Three of these close a ring round a drone's propellers, so that walls and fingers meet the guard and not the blades, which turn level with its middle. Each piece spans three hoops 60° apart, whose 7 mm wide outer faces lie 434.5 mm from the hub axis, is held at each by M3 bolts 13 mm above and below its middle, and laps the next piece at its end hoops. A separate 5 mm rib outside, tied on with 0.6 mm wire at mid height, takes the bending; openings may not exceed 6 mm, every gram shortens the flight, and nine are needed a year.

With the rib taking the bending, the band only has to fill the gap, so it is 0.5 mm sheet, 45.5 mm high. Staggered 4.2 mm holes stay under the 6 mm limit and remove about 35% of the metal. They also let the tie wire through; 2.3 mm of metal is left between holes in a column.

A 4.2 mm hole is loose for an M3 bolt, so the bolts get 3.4 mm holes of their own and the pattern skips those places. Each piece spans 121.5°, which gives the end bolts a lap to go through. Both rims wave 2 mm deep between the outer holes, and the corners are rounded to 2 mm.

All of this is cut flat on the laser. The sheet is then deburred, rolled to 435 mm inside radius and painted. 5052-H32 rolls easily.

The model, in CadQuery:

```python
"""Guard band. A third of the band, even about +X."""

import math
import cadquery as cq

ARMS = 6
ARM_STEP = 360 / ARMS
M3_LOOSE = 3.4
POST_R = 430
POST_T = 3
HOOP_T = 1.5
BAND_T = 0.5
BAND_CORNER = 2
PERF_D, PERF_PITCH, PERF_ROWS, PERF_COLUMNS = 4.2, 6.5, 7, 80  # columns from hoop to hoop
SCALLOP_W, SCALLOP_DEEP = 9.4, 2  # both rims wave round the outer holes, without a corner
SCALLOP_R = (SCALLOP_W ** 2 / 4 + SCALLOP_DEEP ** 2) / (4 * SCALLOP_DEEP)
BAND_H = PERF_ROWS * PERF_PITCH
BAND_R = POST_R + POST_T + HOOP_T + BAND_T  # inside of each piece
BAND_SHIFT = cq.Vector(-BAND_T, BAND_T * math.tan(math.radians(ARM_STEP / 2)))  # each piece is set off centre to lap the next
COLUMN_STEP = ARM_STEP / PERF_COLUMNS
BAND_HALF = ARM_STEP + COLUMN_STEP
BOLT_ROWS = (-2, 2)  # below and above the middle, in hole pitches


def polar(radius, degrees):
    return (radius * math.cos(math.radians(degrees)), radius * math.sin(math.radians(degrees)))


def perforations():
    """Column and height of each hole; the bolts' places are left out."""
    rows = [[j - (count - 1) / 2 for j in range(count)] for count in (PERF_ROWS, PERF_ROWS - 1)]
    return [(i, j * PERF_PITCH) for i in range(-PERF_COLUMNS, PERF_COLUMNS + 1) for j in rows[i % 2] if i % PERF_COLUMNS or j not in BOLT_ROWS]


def post_angles():
    """Where a piece of the band meets its three hoops, about its own centre."""
    return [math.degrees(math.atan2(p.y, p.x)) for p in (cq.Vector(polar(BAND_R, a)) - BAND_SHIFT for a in (-ARM_STEP, 0, ARM_STEP))]


def make_scallop():
    """What one wave takes out of the band's upper rim."""
    half, rim = SCALLOP_W / 2, BAND_H / 2
    return (
        cq.Workplane("YZ")
        .workplane(offset=BAND_R - 2)
        .moveTo(-half, rim)
        .radiusArc((-half / 2, rim - SCALLOP_DEEP / 2), SCALLOP_R)
        .radiusArc((half / 2, rim - SCALLOP_DEEP / 2), -SCALLOP_R)
        .radiusArc((half, rim), SCALLOP_R)
        .lineTo(half, rim + 1)
        .lineTo(-half, rim + 1)
        .close()
        .extrude(4)
    )


def make_drill(diameter):
    """A radial cutter through the band on +X."""
    return (
        cq.Workplane("YZ")
        .workplane(offset=BAND_R - 2)
        .transformed(rotate=(0, 0, 45))
        .circle(diameter / 2)
        .extrude(4)
    )


def spread(tool, places):
    """Copies of a tool, each turned about Z and raised."""
    return cq.Compound.makeCompound(
        [tool.val().moved(cq.Location((0, 0, z), (0, 0, 1), angle)) for angle, z in places]
    )


scallop = make_scallop()
scallop_places = [(i * COLUMN_STEP, 0) for i in range(1 - PERF_COLUMNS, PERF_COLUMNS, 2)]
bolt_places = [(a, row * PERF_PITCH) for a in post_angles() for row in BOLT_ROWS]
perf_places = [(i * COLUMN_STEP, z) for i, z in perforations()]

band = (
    cq.Workplane("XZ")
    .moveTo(BAND_R + BAND_T / 2, 0)
    .rect(BAND_T, BAND_H)
    .revolve(2 * BAND_HALF, (0, 0), (0, 1))
    .edges()
    .filter(lambda e: abs(e.Length() - BAND_T) < 1e-4)
    .fillet(BAND_CORNER)
    .rotate((0, 0, 0), (0, 0, 1), -BAND_HALF)
    .cut(spread(scallop, scallop_places))
    .cut(spread(scallop.rotate((0, 0, 0), (1, 0, 0), 180), scallop_places))
    .cut(spread(make_drill(M3_LOOSE), bolt_places))
    .cut(spread(make_drill(PERF_D), perf_places))
)

result = band
```
